A mixer's speed knob must not creep or be brushed from neutral into running, so a spring has to press on a cam on the knob's shaft, which climbs from 13.2 mm radius at neutral to 16.2 mm at the speeds. The spring bears on the cam's front at the height of the shaft's axis, over a track 12 mm wide, with about 16 N at neutral and no more than 35 N on top. It is held against the underside of a flange 37 mm above the axis, which has two M3 threads, 3 mm ahead of the axis and 7 mm behind it; 4,000 are made a year, for a dry place inside the head.

Pressing sideways from a flange overhead calls for an L-shaped leaf: a flat top under the flange and an upright arm down to the axis. I make it of 0.8 mm spring steel, 12 mm wide like the track, cut flat and then formed.

The force should double over the ramp's 3 mm, so the arm, drawn here in its place at neutral, is formed to stand about 3 mm further in when free. At 32 N, with a lever of 36.6 mm to the flat top and a section modulus of 12 × 0.8² / 6 = 1.28 mm³, the bending stress is 915 MPa. That is high, but within reach of hardened spring steel.

Both bends have an inside radius of 4 mm, five times the thickness, to keep the forming from cracking a hard strip. The lower one turns a 5 mm foot away from the cam, so the cam meets a smooth curve and no cut edge. The screws pass through 3.3 mm holes.

The model, in CadQuery:

```python
"""Detent leaf. Presses on the cam with 16 N at neutral, and twice that on top of the ramp."""

import cadquery as cq

LOCK_TOP = 37
DETENT_R = 13.2
LEAF_X = -11.5
LEAF_W = 12
LEAF_T = 0.8
LEAF_BEND = 4
LEAF_SCREWS = (-3, 7)

end = LEAF_SCREWS[1] + 5
inner = -DETENT_R
outer = inner - LEAF_T
top_bend = inner + LEAF_BEND
foot_bend = outer - LEAF_BEND
foot_end = foot_bend - 5
wall_top = LOCK_TOP - LEAF_T - LEAF_BEND

result = (
    cq.Workplane("YZ", origin=(LEAF_X, 0, 0))
    .moveTo(end, LOCK_TOP)
    .lineTo(top_bend, LOCK_TOP)
    .tangentArcPoint((outer, wall_top), relative=False)
    .lineTo(outer, 0)
    .tangentArcPoint((foot_bend, -LEAF_BEND), relative=False)
    .lineTo(foot_end, -LEAF_BEND)
    .lineTo(foot_end, -LEAF_BEND - LEAF_T)
    .lineTo(foot_bend, -LEAF_BEND - LEAF_T)
    .tangentArcPoint((inner, 0), relative=False)
    .lineTo(inner, wall_top)
    .tangentArcPoint((top_bend, LOCK_TOP - LEAF_T), relative=False)
    .lineTo(end, LOCK_TOP - LEAF_T)
    .close()
    .extrude(LEAF_W / 2, both=True)
    .faces("<Y or >Y")
    .edges("|Z")
    .fillet(2)
    .copyWorkplane(cq.Workplane("XY", origin=(LEAF_X, 0, LOCK_TOP)))
    .pushPoints([(0, u) for u in LEAF_SCREWS])
    .hole(3.3)
)
```
